An aluminium piston must be kept from rubbing on the stainless bore of a small air cylinder.

The ring sits in a groove 14 mm across its floor and 4.3 mm wide. The piston's lands are 15.5 mm across, and the bore is 16 mm. It has to be fitted over a land without tools that scratch, and stay in place by itself.

It slides 50 mm strokes at up to 800 mm/s, on the grease applied at assembly, with no oil in the air. Temperature runs from -20 to 70 °C. A separate seal holds the pressure, so this ring may let air past. The load is guided outside the cylinder, which leaves only light side forces. The yearly need is 50,000.

Acetal slides well on greased stainless steel and is springy enough to open over the piston's land. Moulding gives the finished ring in one shot at this volume.

It is 14 mm inside to sit on the groove's floor, and 15.8 mm outside. That leaves 0.2 mm of play across the bore, and the ring stands 0.15 mm proud of the piston all round, so the acetal touches first. Its 4 mm width leaves 0.3 mm in the groove.

The 1 mm gap lets it spring open for fitting. It also takes up heat: a 47 mm circumference grows about 0.26 mm over 50 °C. Air passing through the gap does no harm, as the seal is separate. The gate is on an edge opposite the gap, away from the running face.

The part in CadQuery (millimetres):

```python
"""Wear ring."""

import cadquery as cq

GUIDE_GROOVE_D = 14
WEAR_D, WEAR_W, WEAR_GAP = 15.8, 4, 1  # split wear ring

ring = (
    cq.Workplane("XY")
    .circle(WEAR_D / 2)
    .circle(GUIDE_GROOVE_D / 2)
    .extrude(WEAR_W)
)
gap = cq.Workplane("XY").box(WEAR_GAP, WEAR_D, WEAR_W, centered=(True, False, False))

result = ring.cut(gap)
```
